Two long members carry a 40 t transfer cart's lift loads to its axles. Design one; 40 are needed a year. Datum: mid-length, top face, inner side face.

- Length 3,360 mm. Hollow cross members 150 wide and 250 deep, with 12 mm walls, meet the inner face at ±795 and ±1,605 mm, tops level.
- Cylinder plates join the inner face from 184 to 224 mm below the top, between 292 and 712 mm either side of the middle.
- Load: 125 kN down at ±600 mm, supported at ±1,200 mm.
- The body skirt is held from above by M12 screws, 75 mm out from the inner face, at ±400, ±800, ±1,200 and ±1,600 mm.
- A 29.8 mm prop shaft turns crosswise through the beam, 104 mm down and 24 mm from the middle. Its M12 stop screw enters the inner face 148 mm down and 72 mm from the middle, on the same side.
- Indoor use, painted.

Bending governs: 125 kN x 600 mm gives 75 kNm, constant between the two load points. A closed section suits this, because it also resists the twist of an off-centre load and offers flat faces to weld to.

I take S355 hollow section, 250 x 150 x 12 mm. Its 250 mm depth matches the cross members and covers the cylinder plates, which end 224 mm down. With the section's corners of about 36 mm radius, the section modulus at a tapped hole in the top wall is about 492 cm³, so the stress is 152 MPa.

Those corners leave the inner face flat only from 36 to 214 mm down. The cross members' top and bottom walls, if cut square, stand 9 mm or more off the corners. Before welding, their ends must be cut to follow the beam's outline, up to 36 mm longer there. The cylinder plates' lower edges stand about 1.4 mm off, so the weld there needs that much more leg.

The 12 mm wall also gives each M12 screw one diameter of thread, with no welded nuts. The eight skirt holes lie on the centre line of the top.

The prop's 30 mm hole passes both side walls 21 mm above mid-depth, where bending stress is low. Its stop hole goes through the inner wall only.

The beam is only sawn, drilled and tapped.

CAD program (build123d, mm):

```python
"""Side beam.

The origin is at mid-length in the section's centre. z runs along the beam, y up to the top face at 125, and x outward from the inner face at -75.
"""

import math
from build123d import *

HEIGHT = 1000
SKIRT_TOP = 760
SKIRT_T = 6
LEDGE_BOLTS = (400, 800, 1200, 1600)
DECK_T = 16
DECK_UNDER = HEIGHT - DECK_T
GIRDER = 200
GRID_LOW = DECK_UNDER - GIRDER
STROKE = 150
PROP_Z = 650
PROP_W = 70
PROP_SHAFT = 30
PROP_SWING = 95
PROP_L = GRID_LOW + STROKE - 5 - PROP_Z
PROP_Y = round(PROP_L * math.sin(math.radians(PROP_SWING - 90)))
PROP_STOP = ((PROP_W + 18) / 2 / math.tan(math.radians(90 - PROP_SWING / 2)), (PROP_W + 18) / 2)  # an M12 head meets the arm when down, the tail when up
FRAME_TOP = SKIRT_TOP - SKIRT_T
BEAM_W = 150
BEAM_H = 250
BEAM_WALL = 12
FRAME_Z = FRAME_TOP - BEAM_H / 2
STATION_Y = 1200
AXLE_ROOM = 330
CROSS_Y = (STATION_Y - AXLE_ROOM - BEAM_W / 2, STATION_Y + AXLE_ROOM + BEAM_W / 2)
FRAME_END = CROSS_Y[1] + BEAM_W / 2
STANDING = (Align.CENTER, Align.CENTER, Align.MIN)


def box_section(width, height, wall):
    """Cold-formed hollow section, EN 10219. Its outer corners are drawn at twice the wall, 24; the standard's are about 36 at this wall."""
    RectangleRounded(width, height, 2 * wall)
    RectangleRounded(width - 2 * wall, height - 2 * wall, wall, mode=Mode.SUBTRACT)


with BuildPart() as part:
    with BuildSketch():
        box_section(BEAM_W, BEAM_H, BEAM_WALL)
    extrude(amount=FRAME_END, both=True)
    with BuildSketch(Plane.XZ.offset(-BEAM_H / 2)):
        with Locations(*[(0, side * y) for side in (-1, 1) for y in LEDGE_BOLTS]):
            Circle(12 / 2)
    extrude(amount=BEAM_WALL, mode=Mode.SUBTRACT)
    with Locations(Plane.YZ * Pos(PROP_Z - FRAME_Z, PROP_Y)):
        Cylinder(PROP_SHAFT / 2, BEAM_W, mode=Mode.SUBTRACT)
        with Locations((-PROP_STOP[1], PROP_STOP[0], -BEAM_W / 2)):
            Cylinder(12 / 2, BEAM_WALL, align=STANDING, mode=Mode.SUBTRACT)

result = part.part
```
